Needed: 100,000 a year, for the underside of an indoor flying toy.

- Closes a battery bay from below. Datum: the bay's lower face, with y along the bay from its centre to the tail.
- The bay measures 22.8 x 39.6 mm outside, with 0.8 mm walls.
- Bosses 3.6 mm across stand at y -21.2 and 21.2, flush with that face. Each has a 1.6 mm hole for the first 2.9 mm and a 1.1 mm hole beyond.
- The cell's two 1.6 mm leads leave the rear wall and run to a plug at y 31, 6 mm wide. They come within 0.5 mm of the datum plane and must be covered.
- The cell warms up in use and needs air.
- In a hard landing the cell presses on the door with 14 N.
- Toy rules: it opens only with a tool, and its fixings must stay in it when it is off.

The rule on fixings settles the holes. I use 1.4 mm tapping screws with a 1.0 mm waist, and 1.1 mm holes in the door. Each screw cuts its way through once; after that its waist hangs loose in the hole and its thread can't fall back out. The wide part of the boss gives the thread room when the screw is undone.

The door is a shallow tray in injection-moulded PP: a 1.1 mm floor with a 2 mm rim that fits round the bay with 0.2 mm of play. The rim locates it and stiffens it. Five slots of 15 x 2.6 mm cool the cell, and the middle one is the weakest section. There 14 N, spread along the cell between screws 42.4 mm apart, gives about 84 N mm and 22 MPa in the rim. PP takes that for a moment; a drop test has to confirm it.

A narrowing tail with the same rim reaches back under the leads and the plug.

The model, in CadQuery:

```python
"""Battery door, the way up that it is fitted. The bay's lower face lies at z = 11.4 here, and the bay's centre at y = 2."""

import math
import cadquery as cq

WALL = 0.8
GAP = 0.2  # between mouldings that nest
PILOT_D = 1.1
DECK_Z = 20.4  # top of the bay's roof
CELL_W, CELL_L, CELL_T, CELL_Y = 20, 37, 6.5, 2
PAD_T = 2
PAD_SQUEEZE = 0.3
BAY_X, BAY_Y = CELL_W / 2 + 0.6, (CELL_Y - CELL_L / 2 - 0.5, CELL_Y + CELL_L / 2 + 0.5)  # half width, ends
BAY_Z = DECK_Z - WALL - CELL_T - PAD_T + PAD_SQUEEZE  # lower edge
RIM_H = 2
DOOR_SLOT_W, DOOR_SLOT_L, DOOR_SLOT_PITCH, DOOR_SLOTS = 2.6, 15, 6, 5  # the cell cools through these
DOOR_NECK = [(6, BAY_Y[1] + WALL + GAP, 1), (5, 29, 3), (2.8, 35.4, 1.5)]  # the door's tail covers the cell's leads and plug, half
DOOR_SCREWS, DOOR_BOSS_D, DOOR_T = [(0, BAY_Y[0] - 2.2), (0, BAY_Y[1] + 2.2)], 3.6, 1.1


def slope(degrees):
    return math.tan(math.radians(degrees))


def whole(half):
    """A closed outline from its right half, which runs from front to rear."""
    return half + [(-x, y, r) for x, y, r in half[::-1]]


def outline(corners, z=0, grow=0):
    """An anticlockwise polygon with round corners, moved outward by grow."""
    points, ends, edges = [cq.Vector(x, y, z) for x, y, _ in corners], [], []
    for k, (_, _, r) in enumerate(corners):
        a = (points[k] - points[k - 1]).normalized()
        b = (points[(k + 1) % len(points)] - points[k]).normalized()
        turn = math.atan2(a.cross(b).z, a.dot(b))
        out = cq.Vector((a + b).y, -(a + b).x, 0).normalized()
        corner = points[k] + out * (grow / math.cos(turn / 2))
        radius = max(r + grow * math.copysign(1, turn), 0.2)
        reach = radius * math.tan(abs(turn) / 2)
        ends.append((corner - a * reach, corner + b * reach, a))
    for k, (start, end, way) in enumerate(ends):
        edges.append(cq.Edge.makeLine(ends[k - 1][1], start))
        edges.append(cq.Edge.makeTangentArc(start, way, end))
    return cq.Wire.assembleEdges(edges)


def prism(corners, z0, z1, draft, grow=0):
    """The outline at z0, drawn to z1; it narrows that way by the draft, and widens if the draft is negative."""
    return cq.Solid.makeLoft(
        [outline(corners, z0, grow), outline(corners, z1, grow - abs(z1 - z0) * slope(draft))], True
    )


def oblong(x0, x1, y0, y1, r):
    return [(x0, y0, r), (x1, y0, r), (x1, y1, r), (x0, y1, r)]


side, front, rear, ear = BAY_X + WALL + GAP, BAY_Y[0] - WALL - GAP, BAY_Y[1] + WALL + GAP, DOOR_BOSS_D / 2 + GAP
tray = whole([(ear, DOOR_SCREWS[0][1] - ear, 1.7), (ear + 0.7, front, 1.3), (side, front, 1.6), (side, rear, 1.6), *DOOR_NECK])

# a shallow tray: its rim stiffens the ears and locates it on the bay
form = cq.Workplane(obj=prism(tray, BAY_Z + RIM_H, BAY_Z - DOOR_T, -1, WALL + 0.05)).cut(
    cq.Workplane(obj=prism(tray, BAY_Z, BAY_Z + RIM_H + 1, -1))
)

pilots = (
    cq.Workplane("XY", origin=(0, 0, BAY_Z - 2))
    .pushPoints(DOOR_SCREWS)
    .circle(PILOT_D / 2)
    .extrude(3)
)

slot = prism(
    oblong(-DOOR_SLOT_L / 2, DOOR_SLOT_L / 2, -DOOR_SLOT_W / 2, DOOR_SLOT_W / 2, 0.9), BAY_Z - 1.5, BAY_Z + 0.5, 2
)
slots = (
    cq.Workplane("XY", origin=(0, CELL_Y, 0))
    .rarray(1, DOOR_SLOT_PITCH, 1, DOOR_SLOTS)
    .eachpoint(lambda loc: slot.moved(loc), useLocalCoordinates=True)
)

result = form.cut(pilots).cut(slots)
```
